A robot's crate gripper swings a fork under the crates. An air cylinder turns the fork's shaft through a pair of levers, one on each side of the cylinder's rod end. This is one of them. Origin: on the shaft's axis, at the lever's face next to the rod end.
- Shaft: 25 mm, hardened. A cross pin, 8 mm by 50 long, goes through lever and shaft, 10 mm from the origin's face.
- Rod pin: 20 mm, held tight in both levers, 117 mm from the shaft's axis. It reaches 17 mm into each.
- The lever hangs through a slot in a plate, whose top lies 36.5 mm below the shaft's axis. Outward there is 25 mm until the slot's edge.
- Over that plate, the fixed arm of a rotary air joint sweeps round the gripper's turning axis, which lies 145 mm from the shaft's, in line with the middle of the rod end. The arm's corner runs at a radius of 118.7 mm and reaches down to 14.5 mm below the shaft's axis. With the fork shut, the levers lean 20° toward it; with the fork open, 20° away from it.
- The cylinder pulls with 2,720 N, shared by both levers, and turns the shaft with up to 318 N m, in mid-swing.
- All mass counts against the robot's payload, and crates may drip.
- 3,000 a year.

A flat lever with parallel faces can be cut straight from plate. Aluminium 6061-T6 saves payload, and anodising deals with the wet. The outline is laser-cut and both pin holes are reamed. The shaft hole is bored, as a laser's cut through 20 mm can stray by more than the shaft's 0.3 mm of play.

The plate is 20 mm thick. That holds the rod pin's 17 mm, centres the cross pin and leaves 5 mm to the slot. The head is about 49 mm wide at the shaft, so the 50 mm cross pin is supported over almost its full length. At the rod pin the lever is 41 mm wide.

Below the shaft the lever has a waist. If it tapered straight from the head to 43 mm at the rod pin, its edge would stand 2.6 mm into the path of the air joint's arm with the fork shut. So the edges draw in from 6 mm below the shaft's axis, to a width of 39 mm at 20 mm below it. Both edges are alike, so the lever can't be fitted the wrong way round. The head is rounded to stay within 25 mm of the shaft's axis. With a flatter top, 28 mm above the axis, its upper corner would pass the arm at only 0.7 mm with the fork open, too little for a laser-cut edge and the shaft's play. The lever clears the arm by nearly 2 mm with the fork shut and by over 2 mm with it open.

Half the pull, 1,360 N, bends the waist, 97 mm from the rod pin, at only 26 MPa. The cross pin works harder: half of 318 N m across a 25 mm shaft shears it with 6.4 kN at each side, or 127 MPa.

The rod pin's hole is 0.02 mm under size for the press fit. The shaft hole is 25.3 mm, so the shaft slides through to its place.

The part in CadQuery (millimetres):

```python
"""Fork lever."""

import cadquery as cq

PIN_FIT = 0.02
FORK_SHAFT = 25
FORK_ARM_THICK = 20
LEVER_LENGTH = 117
LEVER_PIN = (20, 60)
LEVER_SIDE = [(21, -LEVER_LENGTH - 22), (19.5, -20), (24.5, -6), (24.5, 24.5)]  # the waist clears the air joint's arm with the fork shut, the round head with it open
LEVER_OUTLINE = LEVER_SIDE + [(-x, y) for x, y in LEVER_SIDE[::-1]]

lever = cq.Workplane("XY").polyline(LEVER_OUTLINE).close().extrude(FORK_ARM_THICK)
lever = lever.edges("|Z").filter(lambda e: abs(e.Center().y - LEVER_SIDE[1][1]) < 0.1).fillet(5)
lever = lever.edges("|Z and <Y").fillet(20)
lever = lever.edges("|Z and >Y").fillet(24)

# shaft hole and rod pin hole
lever = (
    lever.faces(">Z")
    .workplane(origin=(0, 0, 0))
    .hole(FORK_SHAFT + 0.3)
    .moveTo(0, -LEVER_LENGTH)
    .hole(LEVER_PIN[0] - PIN_FIT)
)

# pin hole
pin_hole = cq.Workplane("YZ", origin=(-25, 0, FORK_ARM_THICK / 2)).circle(8 / 2).extrude(50)

result = lever.cut(pin_hole)
```
